The servo's underside needs a removable lid that also supports the circuit board. Take the middle of the underside as datum, x toward the output end, z up, in mm.

The middle case ends at z 3.2, 40.6 × 20.2 outside, with a recess of 39.3 × 18.9 up to z 4.0 and a flat post round each case screw at that height. The screws are 2 mm, at (±17.8, ±7.6), with heads 3.5 across and 1.2 high that must not stand proud. The board is 35.4 × 17 and 0.8 thick, centred on the datum, with its underside at z 2.6 and its corners cut out beyond x ±15.3, y ±5.1 to pass the screw posts; the middle case presses on its edges from above at x 13.9, y beyond ±7.6. Away from the corners, leave 1.5 below it for parts and solder. A rubber grommet for the lead sits in the output end wall, in an opening 6.1 wide from z 2.8 to 5.8, shared with the middle case.

Expect dust, damp air and repeated opening. Volume is 200,000 a year.

A shallow tray does this job: injection moulded in PA6-GF30, with a 1 mm floor that leaves 1.6 mm under the board.

Each corner has a recess 4.6 mm square and 1.3 deep, so a 1.2 mm head lies 0.1 below the surface. Above it a solid post rises to z 4.0 and meets the post of the middle case. The outer rim stops at z 3.1, leaving the seam 0.1 open; the screws therefore clamp post on post and can't be held off by the rim.

A lip inside the rim enters the recess with 0.06 mm of play a side. It locates the cover and makes dust take a step on its way in.

Two pads at z 2.6 stand directly under the places where the middle case presses on the board, so its edges are gripped without being bent. The end wall is notched 6.1 mm wide down to z 2.8, which gives the lower part of the grommet's opening.

The pads start at z 1.0 and run to x 16.2, over the edge of the two recesses at the output end. The recesses are therefore cut after the pads, clear to their full 4.6 mm square and 1.3 depth. Cut before them, each of these two would keep a step 0.5 mm wide and 0.3 high; the screw head would overlap it by 0.15 and could stand 0.2 proud.

CAD program (CadQuery, mm):

```python
"""Bottom cover."""

import math
import cadquery as cq

CASE_L, CASE_W, CORNER_R = 40.6, 20.2, 1.2  # at the lower seam, where it is widest
WALL = 1.2
DRAFT = 0.55
LOWER_SEAM = 3.2
STEP_H, STEP_W, STEP_PLAY = 0.8, 0.65, 0.06  # the stepped joint with the middle case
SEAM_GAP = 0.1  # the outer rims stay open, so that the screws clamp post on post
SEAM_BREAK, LEAD_IN = 0.12, 0.1  # edge break at the seams; chamfer at the mouth of a bore
SLOPE = math.tan(math.radians(DRAFT))
SCREW_PITCH, POST_R = (35.6, 15.2), 2  # case screws
SCREW_HOLE = 2.2
RECESS, RECESS_H, RECESS_R = 4.6, 1.3, 1.6  # corner recesses for their heads
FLOOR, LEDGE_Z, COVER_WALL = 1, 2.1, 1.35
COVER_RIM = LOWER_SEAM - SEAM_GAP
BOARD_Z = 2.6
GRIP_X, GRIP_Y, GRIP_T = 13.9, 7.6, 1.1  # ribs of the middle case and pads of the cover, which grip the board's edges
LEAD_Z = 4.3
NECK_W = 6
NECK_H = 3
SCREWS = [(sx * SCREW_PITCH[0] / 2, sy * SCREW_PITCH[1] / 2) for sx in (-1, 1) for sy in (-1, 1)]


def level(z):
    return cq.Workplane("XY", origin=(0, 0, z))


def rounded_rect(length, width, radius):
    return cq.Sketch().rect(length, width).vertices().fillet(radius)


def outline(inset=0.0):
    """The case in plan."""
    return rounded_rect(CASE_L - 2 * inset, CASE_W - 2 * inset, max(CORNER_R - inset, 0.5))


def notched(inset, pitch_x, pitch_y, size, radius):
    """The inside of the case in plan, less a rounded square in each corner."""
    return (
        cq.Sketch()
        .rect(CASE_L - 2 * inset, CASE_W - 2 * inset)
        .rarray(pitch_x, pitch_y, 2, 2)
        .face(rounded_rect(size, size, radius), mode="s")
    )


def room(foot, ceiling, inset):
    """The inside of the case, drafted from its foot, with a screw post in each corner."""
    pitch = (SCREW_PITCH[0] + 2 * POST_R, SCREW_PITCH[1] + 2 * POST_R)
    lean = abs(ceiling - foot) * SLOPE
    start = notched(inset, *pitch, 4 * POST_R, POST_R)
    end = notched(inset + lean, *pitch, 4 * POST_R + 2 * lean, POST_R + lean)
    return level(foot).placeSketch(start, end.moved(cq.Location((0, 0, ceiling - foot)))).loft(ruled=True)


def core_pin(d, mouth, end, lead_in=LEAD_IN):
    """A round hole along z, d across, with a chamfer at its mouth."""
    return (
        cq.Workplane("XZ")
        .polyline([(0, mouth), (d / 2 + lead_in, mouth), (d / 2, mouth + lead_in), (d / 2, end), (0, end)])
        .close()
        .revolve(360, (0, 0, 0), (0, 1, 0))
    )


def make_bottom_cover():
    lean = (LOWER_SEAM + STEP_H - LEDGE_Z) * SLOPE
    cover = (
        level(COVER_RIM)
        .placeSketch(outline())
        .extrude(-COVER_RIM, taper=DRAFT)
        .faces("<Z")
        .edges()
        .fillet(0.7)
        .faces(">Z")
        .edges()
        .chamfer(SEAM_BREAK)
    )

    # Locating lip, and the lower part of the grommet's notch
    cover = cover.union(level(COVER_RIM).placeSketch(outline(STEP_W + STEP_PLAY)).extrude(SEAM_GAP + STEP_H))
    cover = cover.cut(
        cq.Workplane("XY", origin=(CASE_L / 2, 0, LEAD_Z - NECK_H / 2)).box(
            4 * WALL, NECK_W + 0.1, NECK_H, centered=(True, True, False)
        )
    )

    # Tray, with a ledge over each recess and two pads under the board's edges
    cover = cover.cut(room(LOWER_SEAM + STEP_H, LEDGE_Z, COVER_WALL))
    cover = cover.cut(
        level(FLOOR)
        .placeSketch(notched(COVER_WALL + lean, CASE_L, CASE_W, 2 * (RECESS + FLOOR), RECESS_R + FLOOR))
        .extrude(LEDGE_Z - FLOOR)
    )
    pad_l, pad_w = SCREW_PITCH[0] / 2 - POST_R + 0.4 - (GRIP_X - GRIP_T / 2), CASE_W / 2 - WALL - GRIP_Y
    cover = cover.union(
        cq.Workplane("XY", origin=(GRIP_X - GRIP_T / 2, 0, FLOOR))
        .rarray(1, 2 * GRIP_Y + pad_w, 1, 2)
        .box(pad_l, pad_w, BOARD_Z - FLOOR, centered=(False, True, False))
    )

    # Screw holes and the recesses for the heads, cut after the pads, which reach over two of them
    cover = cover.cut(
        level(0)
        .rarray(CASE_L, CASE_W, 2, 2)
        .rect(2 * RECESS, 2 * RECESS)
        .extrude(RECESS_H)
        .edges("|Z")
        .fillet(RECESS_R)
    )
    pin = core_pin(SCREW_HOLE, RECESS_H, LOWER_SEAM + STEP_H)
    for x, y in SCREWS:
        cover = cover.cut(pin.translate((x, y, 0)))
    return cover


result = make_bottom_cover()
```
